The breaker's opening spring hangs from this part, which also sets its pull. Take the centre of the spring's upper pin as the datum.

The pin is 10 mm in diameter and grips over 20 mm. The spring's eye, of 6 mm wire, hangs on the middle of it, so the wire reaches 11 mm above the datum. The drive's roof is a 4 mm sheet with its underside 34 mm above the datum; an 11 mm hole lies straight over the pin.

The spring pulls down with up to 1.4 kN, 7° off the vertical and square to the pin. A fitter must be able to hook it in slack, draw it up from outside the roof, trim the opening speed, and later let it down again by 25 mm. The setting must survive 10,000 sharp openings. Indoor use, 1,500 a year.

A fork below and a thread above do the whole job: the fork holds the pin, and nuts at the roof draw the spring up and lock the setting.

I turn it from 20 mm C45 bar, then cross-drill and slot it, and zinc it. The head matches the pin's 20 mm grip. The slot is 7 mm wide for the 6 mm wire and ends 12 mm above the pin, 1 mm clear of the eye.

The M10 shank passes the 11 mm hole. At 1,400 N its 58 mm² carry 24 MPa, and the two cheeks beside the pin hole about 25 MPa. The spring's lean adds 170 N sideways. The lower nut grips the shank from 25.6 mm above the pin, so this bends it there with 4.4 N m, or about 82 MPa at the thread's 8.16 mm root. The shank is thus the weak end, with some 106 MPa in all, about a third of the 305 MPa at which normalised C45 yields.

The shank ends 76 mm above the pin, which is 38 mm above the roof. Less a 2 mm washer and an 8.4 mm nut, about 27 mm of thread remains for letting the spring down. A second nut under the roof locks it.

CAD program (build123d, mm):

```python
"""Tensioner."""

import math
from build123d import *

def about(middle, size):
    return (middle - size / 2, middle + size / 2)


SMALL_PIN_D = 10
TENSIONER_D, TENSIONER_Z, TENSIONER_SLOT = 20, (-9, 17, 76), (7, 12)  # from its pin: the fork's two ends, and the thread's
TOP, FRONT, SIDE = Plane.XY, Plane.XZ, Plane.YZ  # sketches in (x, y), (x, z) and (y, z)
ADD = Mode.ADD
CUT = Mode.SUBTRACT


def outline(*corners):
    """A closed sketch of straights; a corner (u, v, radius) is rounded."""
    points = [Vector(*tuple(c)[:2]) for c in corners]
    ends, arcs = [], []
    for k, (c, p) in enumerate(zip(corners, points)):
        radius = (*c, 0)[2]
        back, on = (points[k - 1] - p).normalized(), (points[(k + 1) % len(points)] - p).normalized()
        half = math.radians(back.get_angle(on)) / 2
        ends.append((p + back * (radius / math.tan(half)), p + on * (radius / math.tan(half))))
        if radius:
            arcs.append((ends[-1][0], p + (back + on).normalized() * (radius / math.sin(half) - radius), ends[-1][1]))
    with BuildSketch() as sketch:
        with BuildLine():
            for arc in arcs:
                ThreePointArc(*arc)
            for (_, a), (b, _) in zip(ends, ends[1:] + ends[:1]):
                if (b - a).length > 1e-6:
                    Line(a, b)
        make_face()
    return sketch.sketch


def pad(sketch, start, end, plane=TOP, mode=ADD, draft=0):
    """Extrudes a sketch between two values of the coordinate that is square to its plane."""
    way = sum(plane.z_dir)
    extrude(plane.offset(start * way) * sketch, amount=abs(end - start), dir=plane.z_dir * math.copysign(1, way * (end - start)), taper=draft, mode=mode)


def block(x, y, z, mode=ADD):
    with Locations((sum(x) / 2, sum(y) / 2, sum(z) / 2)):
        Box(abs(x[1] - x[0]), abs(y[1] - y[0]), abs(z[1] - z[0]), mode=mode)


def boss(d, start, end, at=((0, 0),), plane=TOP, mode=ADD, draft=0):
    with BuildSketch() as rounds:
        with Locations(*at):
            Circle(d / 2)
    pad(rounds.sketch, start, end, plane, mode, draft)


def drill(d, start, end, at=((0, 0),), plane=TOP):
    boss(d, start, end, at, plane, CUT)


def turn(*corners, at=Location(), mode=ADD):
    """Revolves a half section of corners (radius, height) about z of the place given."""
    revolve(at * (FRONT * outline(*corners)), Axis.Z.located(at), mode=mode)


def steps(start, *lengths, lead=0.5):
    """A turned piece along z: each (diameter, up to) in turn, with chamfered ends."""
    edge, z = [], start
    for d, end in lengths:
        edge += [(d / 2, z), (d / 2, end)]
        z = end
    first, last = edge[0][0], edge[-1][0]
    turn((0, start), (first - lead, start), (first, start + lead), *edge[1:-1], (last, z - lead), (last - lead, z), (0, z))


def tensioner_blank():
    foot, head, top = TENSIONER_Z
    with BuildPart() as blank:
        steps(foot, (TENSIONER_D, head), (10, top), lead=1)
    return blank.part


(width, floor), blank = TENSIONER_SLOT, tensioner_blank()
with BuildPart() as fork:
    add(blank)
    block(about(0, width), about(0, TENSIONER_D), (TENSIONER_Z[0], floor), CUT)
    drill(SMALL_PIN_D, *about(0, TENSIONER_D), plane=SIDE)

result = fork.part
```
